The camera head of a pipe crawler plugs into the nose and has to come off in the van. You are designing the nut that holds it. Datum is the nose's front face, forward positive.

The nose has an M18 × 1 female thread from -7.5 to 0. The head's neck has a 16.8 mm flange whose front lies at -7, then a 14 mm tube up to 10.5, where the head's 20 mm wide back begins. The nut is put on before the head is built up, and stays there. A guard plate from 0 to 2.5 mm surrounds it with a 25 mm opening.

The head weighs about 0.35 kg. Allow for ten times that, 35 N, acting 70 mm ahead of the flange. Two O-rings on the neck make it stick. Sewage, and dirty hands. We make 200 a year.

The thread is in the nose, so the nut is a hollow screw: it runs over the neck's tube and pushes on the flange with its end. The bore is 14.1 mm for the 14 mm tube.

The thread covers 5.7 mm from the flange outward, followed by a 2 mm relief of 16.4 mm, where the wall is thinnest at 1.15 mm. The tipping load of 35 × 70 = 2,450 N mm across the 16.8 mm flange comes to about 150 N, which is light for that section.

The grip is 23.5 mm across, which turns freely in the guard's 25 mm opening. It starts 0.7 mm off the nose, so tightening always ends on the flange. It ends at 10 mm, only 0.5 mm from the head. That gap is useful: when the nut is unscrewed it soon bears on the head's back and pushes the neck, O-rings and all, out of the nose.

I turn it from 303 bar; its plain grip still wants a knurl.

CAD program (CadQuery, mm):

```python
"""Coupling nut. z runs forward; the nose's front face lies at z = 130."""

import cadquery as cq

RELIEF = 1.6  # a fine thread's relief lies this much under its diameter
NECK_D = 14
NECK_FLANGE_X = 120.5
NECK_FLANGE_T = 2.5
COUPLING_THREAD = 18
COUPLING_D = 23.5
COUPLING_X = 130.7
COUPLING_END_X = 140

start, relief, bore = NECK_FLANGE_X + NECK_FLANGE_T, COUPLING_THREAD - RELIEF, NECK_D + 0.1

thread = (
    cq.Workplane("XY", origin=(0, 0, start))
    .circle(COUPLING_THREAD / 2)
    .extrude(COUPLING_X - 2 - start)
    .faces("<Z").edges().chamfer(0.6)
    .faces(">Z").workplane()
    .circle(relief / 2)
    .extrude(2)
)

collar = (
    cq.Workplane("XY", origin=(0, 0, COUPLING_X))
    .circle(COUPLING_D / 2)
    .extrude(COUPLING_END_X - COUPLING_X)
    .faces("<Z").edges().chamfer(0.5)
    .faces(">Z").edges().chamfer(0.8)
)

nut = (
    thread.union(collar)
    .faces(">Z").workplane()
    .hole(bore)
    .edges("%CIRCLE").edges(cq.selectors.RadiusNthSelector(0))
    .chamfer(0.3)
)

result = nut
```
